This wall closes the front of a duct robot's box and holds the driving camera. Sizes in mm: x from the middle, y from the lower edge, z inward from the outer face.

- The side walls' seats are 202 apart, with countersunk M4 holes at y 6 and 62, z 7.
- A deck lies on top at y 76, held by M3 screws at x ±29.25 and ±87.75, z 10. A floor lies below, with M3 screws at x ±25 and ±75, z 7.
- A drive unit, 40 across, lies along the inside from one end over most of the width. Its axis is at y 30.8, z 24.
- Round that same point each side wall has a pad, 41 across, that stands 1 mm proud of its seat. On the pad away from the drive slides the washer of the track's idler axle, 22 high, which comes within 8 mm of the outer face.
- The camera sits at x 0, y 50. Its M12 stem is 8 long and takes a 3 mm nut.
- Belt pull twists each end joint by up to 9.4 N m about an upright axis.
- Indoors, dry dust. 100 needed a year.

The drive comes within 4 mm of the outer face, yet the screws need depth. So the wall is a 14 mm bar of 6061 with a pocket that leaves a 3 mm skin, 1 mm clear of the drive. The pocket is open at both ends, because the drive runs out through the side at one, the idler's washer slides at the other, and each has its pad.

Metal stays where there are threads. The sill is 11 high, since the floor's M3 holes are drilled 9.75 deep. Two upper lugs, 18 x 20, take the side screws' 11.6 mm holes, and an 8 mm rim takes the middle deck screws. Against the twist, each side screw sits 7 mm from the joint's edge: 9.4 N m over 7 mm and two M4 screws is 670 N each.

The skin also suits the camera: skin and nut use 6 of the stem's 8 mm, through a 12.5 hole. The pocket's upper corners have 6 mm radii for an end mill.

The model, in FreeCAD:

```python
"""Front wall."""

import FreeCAD as App
import Part
from FreeCAD import Vector

TAPPED = {2: 6.5, 3: 7.5, 4: 8.5, 5: 9}  # depth of blind threads
PITCH = {2: 0.4, 3: 0.5, 4: 0.7, 5: 0.8, 8: 1.25}
BOX_W, BOX_L, WALL_H = 212, 248, 76
FLOOR_Z, FLOOR_T = 18, 2
WALL_Z = FLOOR_Z + FLOOR_T
SCREW_INSET, DECK_PITCH = 10, 58.5
FLOOR_PITCH = 50
SIDE_T = 6
REBATE = 1  # locates the end walls
SIDE_X = BOX_W / 2 - SIDE_T
END_ROUND = 2
END_T, END_SKIN, END_SILL, END_RIM = 14, 3, 11, 8
END_BOSS, END_CORNER = (18, 20), 6  # corner lugs for the upper side screws
END_L = 2 * (SIDE_X + REBATE)
SIDE_SCREWS = (6, 62)  # above the floor plate
FRONT_CAMERA_Z = 70
DECK_SCREWS = [((k - 1.5) * DECK_PITCH, end * (BOX_L / 2 - SCREW_INSET)) for end in (-1, 1) for k in range(4)]
FLOOR_SCREWS = [((k - 1.5) * FLOOR_PITCH, end * (BOX_L - END_T) / 2) for end in (-1, 1) for k in range(4)]
STEM_HOLE = 12.5

DOWN = Vector(0, 0, -1)


def frame(origin, z_dir):
    return App.Placement(Vector(*origin), App.Rotation(Vector(0, 0, 1), Vector(*z_dir)))


def blind_thread(m):
    """Thread at its major diameter, and the tap drill's run-out and point beyond it."""
    depth, core = TAPPED[m], m - PITCH[m]
    full = depth + 3 * PITCH[m]
    thread = Part.makeCylinder(m / 2, depth, Vector(0, 0, 0), DOWN)
    run_out = Part.makeCylinder(core / 2, full - depth, Vector(0, 0, -depth), DOWN)
    point = Part.makeCone(core / 2, 0, 0.3 * core, Vector(0, 0, -full), DOWN)
    return thread.multiFuse([run_out, point]).removeSplitter()


def end_room():
    """The pocket of an end wall; it is open at both ends."""
    lug_l, lug_h = END_BOSS
    low = Part.makeBox(END_L, WALL_H - END_SILL - lug_h, END_T, Vector(-END_L / 2, END_SILL, END_SKIN))
    width = END_L - 2 * lug_l
    high = Part.makeBox(width, WALL_H - END_SILL - END_RIM, END_T, Vector(-width / 2, END_SILL, END_SKIN))
    corners = [
        e for e in high.Edges
        if e.BoundBox.ZLength > END_T / 2 and abs(e.CenterOfMass.y - (WALL_H - END_RIM)) < 1e-6
    ]
    high = high.makeFillet(END_CORNER, corners)
    return low.fuse(high).removeSplitter()


END_BLIND_HOLES = [
    *[frame((x, WALL_H, SCREW_INSET), (0, 1, 0)) for x, y in DECK_SCREWS if y > 0 and abs(x) > DECK_PITCH],
    *[frame((x, 0, END_T / 2), (0, -1, 0)) for x, y in FLOOR_SCREWS if y > 0],
]
END_RIM_HOLES = [frame((x, WALL_H, SCREW_INSET), (0, 1, 0)) for x, y in DECK_SCREWS if y > 0 and abs(x) < DECK_PITCH]
END_SIDE_HOLES = [frame((end * END_L / 2, h, END_T / 2), (end, 0, 0)) for end in (-1, 1) for h in SIDE_SCREWS]


def end_wall():
    """x runs along it, y up, z from the outer face inward."""
    wall = Part.makeBox(END_L, WALL_H, END_T, Vector(-END_L / 2, 0, 0))
    top_edge = [e for e in wall.Edges if abs(e.CenterOfMass.y - WALL_H) < 1e-6 and abs(e.CenterOfMass.z) < 1e-6]
    wall = wall.makeFillet(END_ROUND, top_edge)
    wall = wall.cut(end_room())
    rim_hole = Part.makeCylinder(3 / 2, END_RIM, Vector(0, 0, 0), DOWN)
    for tool, places in (
        (blind_thread(3), END_BLIND_HOLES),
        (rim_hole, END_RIM_HOLES),
        (blind_thread(4), END_SIDE_HOLES),
    ):
        for place in places:
            wall = wall.cut(tool.transformed(place.toMatrix()))
    return wall


stem_hole = Part.makeCylinder(STEM_HOLE / 2, END_T + 2, Vector(0, FRONT_CAMERA_Z - WALL_Z, -1))

result = end_wall().cut(stem_hole)
Part.show(result)
```
